A toy robot's arm folds flush into the wall of a round, ribbed case; this is the half next to the shoulder. Datum: shoulder axis (along y), arm hanging, x outward, z up, mm.
- Shoulder: 1 × 9 spring pin, held by the body on both sides. The arm swings out 98° and must hold by friction.
- Recess: 6.2 wide, floor at x −1.4, roof at z 2.25.
- Case surface: radius 16 about x −14. Its grooves are 0.7 wide, 0.4 deep, at z −1 and every 2.8 below.
- Elbow: axis along y at x 0.2, z −15.3, on a 1.4 × 5 spring pin. The forearm has a slot 2.8 wide, whose floor is 1.6 below the axis, and bends inward by 97° only.
- Same piece for both sides; 200,000 a year.

Folded, the arm is part of the case's wall, so its outside is cut from the same 16 mm radius and carries the same grooves. It is 6 wide, for 0.1 a side in the recess, and 3.2 thick. Its top is rounded, to turn clear of the recess's floor.

Die-cast zinc suits a small, thick, ribbed bar in these numbers. The die parts through the pivots, and the bar's sides are drafted both ways from there. At the tongue's end the parting steps out to x 1.2, where the nose begins, because the end slopes 0.2 down to the nose and would catch in the outer half. The tongue's own sides, the two steps where the bar narrows to it and the nose's flat end have the same 1°, because straight along the draw they would drag in the die. This takes at most 0.04 off the tongue's sides and the nose's end, and only adds to the play at the forearm. The nose still butts, at x 1.2. The steps' inner edges lie 1.6 above the elbow, and stop the forearm's inner face, 1.4 from the elbow, at a bend of 97.6°. If the draft raised these edges by its 0.02, the forearm would go on to 98.4°. So the steps lie 0.02 lower at the parting instead, which leaves 0.18 above the forearm's round top. Both pin holes are drilled.

The arm holds 6 of the shoulder pin's 9 mm, so the pin stays in it and rubs in the body.

At the elbow the bar narrows to a tongue 2.6 wide. Its inner side is round, so the forearm can bend inward. Its outer side runs on as a square nose, which butts on the floor of the forearm's slot when the arm is straight and stops it from bending back.

The model, in CadQuery:

```python
"""Upper arm."""

from math import radians, sqrt, tan
import cadquery as cq

R = 16  # outside of the case
GAP = 0.2
DRAFT = 1  # degrees
SLOPE = tan(radians(DRAFT))
ELBOW_PIN = (1.4, 5)
SHOULDER_PIN = (1, 9)
BODY_H = 33
GROOVE_PITCH, GROOVE_COUNT = 2.8, 7
GROOVE_W, GROOVE_FLOOR_W, GROOVE_DEPTH = 0.7, 0.2, 0.4
GROOVES = [BODY_H - GROOVE_PITCH * (k + 1) for k in range(GROOVE_COUNT)]
SHOULDER_X, SHOULDER_Z, ELBOW_X = 14, 28.4, 14.2
ELBOW_OUT = ELBOW_X - SHOULDER_X
ARM_W, ARM_BACK, TONGUE_W = 6, 1.4, 2.6
FORK_DEPTH, BUTT_X = ARM_BACK + GAP, 1  # from the elbow to the fork's floor, and to the nose that butts on it
UPPER_ARM_L = 15.3
RECESS_X = ELBOW_X - ARM_BACK - GAP
FAR = 50  # past every piece


def ring_grooves(heights, axis_x=0):
    """The grooves of the ribbed band, about the body's axis."""
    flank = (GROOVE_W - GROOVE_FLOOR_W) / 2
    sections = cq.Workplane("XZ", origin=(axis_x, 0, 0))
    for z in heights:
        sections = sections.polyline([
            (R - GROOVE_DEPTH, z - GROOVE_FLOOR_W / 2), (R + GROOVE_DEPTH, z - GROOVE_W / 2 - flank),
            (R + GROOVE_DEPTH, z + GROOVE_W / 2 + flank), (R - GROOVE_DEPTH, z + GROOVE_FLOOR_W / 2),
        ]).close()
    return sections.revolve(360, (0, 0, 0), (0, 1, 0))


def pin_hole(x, z, pin):
    """A drilled hole for a spring pin, right through along Y."""
    return cq.Workplane("XZ", origin=(x, FAR / 2, z)).circle(pin[0] / 2).extrude(FAR)


def wall_section(pivot_x, back, width):
    """A limb that lies in the wall: curved like the body, its sides drafted both ways from the pivot."""
    half, front = width / 2, R - pivot_x + 1
    body = cq.Workplane("XY", origin=(-pivot_x, 0, -FAR)).circle(R).extrude(2 * FAR)
    return (
        cq.Workplane("XY", origin=(0, 0, -FAR))
        .polyline([(-back, -half + back * SLOPE), (0, -half), (front, -half + front * SLOPE),
                   (front, half - front * SLOPE), (0, half), (-back, half - back * SLOPE)])
        .close()
        .extrude(2 * FAR)
        .intersect(body)
    )


def arm_bar(length, pivot_x):
    """A bar of the arm's section that hangs from a rounded knuckle."""
    back = pivot_x - RECESS_X - GAP
    return (
        cq.Workplane("XY")
        .box(back + R - pivot_x, 2 * ARM_W, back + length, centered=(False, True, False))
        .translate((-back, 0, -length))
        .faces(">Z").edges("|Y").fillet(back)
        .intersect(wall_section(pivot_x, back, ARM_W))
    )


def make_upper_arm():
    """Ribbed like the wall that it lies in."""
    elbow = -UPPER_ARM_L
    # the steps beside the tongue, at the parting: their inner edges stop the bent forearm, and stay at the fork's depth
    step = elbow + FORK_DEPTH - (ARM_BACK - ELBOW_OUT) * SLOPE
    half, lean = TONGUE_W / 2, FAR * SLOPE

    # what is cut away on each side of the tongue, drafted both ways from the pivot
    tongue = (
        cq.Workplane("XY", origin=(0, 0, -FAR))
        .polyline([(-FAR, lean - half), (0, -half), (FAR, lean - half),
                   (FAR, half - lean), (0, half), (-FAR, half - lean)])
        .close()
        .extrude(2 * FAR)
    )
    beside = (
        cq.Workplane("XZ", origin=(0, ARM_W, 0))
        .polyline([(-R, step + R * SLOPE), (0, step), (R, step + R * SLOPE), (R, -2 * R), (-R, -2 * R)])
        .close()
        .extrude(2 * ARM_W)
        .cut(tongue)
    )

    # the tongue: round inside, with a nose outside that butts when the arm is straight, and is drafted from there out
    tongue_end = (
        cq.Workplane("XZ", origin=(ELBOW_OUT, ARM_W, elbow))
        .moveTo(-ARM_BACK, 0)
        .lineTo(-R, 0)
        .lineTo(-R, -R)
        .lineTo(R, -R)
        .lineTo(R, (R - BUTT_X) * SLOPE - FORK_DEPTH)
        .lineTo(BUTT_X, -FORK_DEPTH)
        .lineTo(0, -ARM_BACK)
        .threePointArc((-ARM_BACK / sqrt(2), -ARM_BACK / sqrt(2)), (-ARM_BACK, 0))
        .close()
        .extrude(2 * ARM_W)
    )

    return (
        arm_bar(UPPER_ARM_L + 2 * FORK_DEPTH, SHOULDER_X)  # over-long: the tongue's end is cut below
        .cut(beside)
        .cut(tongue_end)
        .cut(ring_grooves([z - SHOULDER_Z for z in GROOVES[1:]], -SHOULDER_X))
        .cut(pin_hole(0, 0, SHOULDER_PIN))
        .cut(pin_hole(ELBOW_OUT, elbow, ELBOW_PIN))
    )


result = make_upper_arm()
```
